Chips and coolant fall on the middle of a three-jaw gripper, where a wedge drives the jaws. Please design what keeps them out. Heights are from the gripper's top face, radii from its axis.

It lies in a round recess, 78 across, with its floor at −1, and is held by three M3 screws on a 68 circle at 90°, 210° and 330°. The jaws slide at 30°, 150° and 270°. Their shoulders pass at −2. Their finger pads, 25 wide, rise to 5 and start at radius 32 when shut, then move 12 outward. Each jaw has an open mouth at its inner end, which lies between radii 25.5 and 29.5 when it is open. The wedge comes up to −2. There is no load beyond chips and a fitter's hand. We need 600 a year.

Everything under the cover stays at least 1 mm below its seat, so a flat sheet will do, with no bends. It is laser-cut from 1.5 mm stainless 304, which stands wet chips without paint, and sits 0.5 mm proud of the face.

The outline is a 77 mm disc that drops into the recess with 0.5 mm all round. Three straight edges, 28 from the axis, make way for the finger pads and leave 4 mm to them when the jaws are shut. The three lobes between the edges carry the screws, in 3.4 mm holes.

The price of that clearance is a gap of about 1.5 mm over each jaw's mouth at full opening. It closes as the jaws move in. A slit 1 mm high stays under each straight edge, over the jaw's shoulder, wherever the jaws stand. It stops thicker chips, but coolant and fine chips still get in, so the cover as drawn doesn't fully keep them out. Two things must change. The straight edges must move out from 28 to 31, which covers the mouths by 1.5 mm at full opening and still leaves 1 mm to the pads when the jaws are shut. Under each edge a strip of closed-cell NBR sponge must be glued, 4 wide, 1.5 thick and 39 long to fill the jaw's slot; squeezed to 1 mm, it wipes the shoulder. The jaw's edges wear it as they cross it, so it is looked at, and renewed if torn, at each service, when the cover must come off for the wedge to be cleaned. Grease reaches the wedge through the jaws' nipples.

The model, in build123d:

```python
"""Cover; z = 0 is its underside, which lies at -1 from the gripper's top face."""

from build123d import *

JAW_ANGLES = (270, 30, 150)
FLAT_ANGLES = (90, 210, 330)
COVER_D, COVER_T, COVER_EDGE_R = 77, 1.5, 28
COVER_PCD, COVER_HOLE_D = 68, 3.4
OUTWARD = (Align.MIN, Align.CENTER)


def turned(angles):
    """One place for each direction about the axis."""
    return Locations(*[Rot(0, 0, a) for a in angles])


with BuildPart() as cover:
    with BuildSketch():
        Circle(COVER_D / 2)
        with turned(JAW_ANGLES), Locations((COVER_EDGE_R, 0)):
            Rectangle(COVER_D, COVER_D, align=OUTWARD, mode=Mode.SUBTRACT)
        with turned(FLAT_ANGLES), Locations((COVER_PCD / 2, 0)):
            Circle(COVER_HOLE_D / 2, mode=Mode.SUBTRACT)
    extrude(amount=COVER_T)

result = cover.part
```
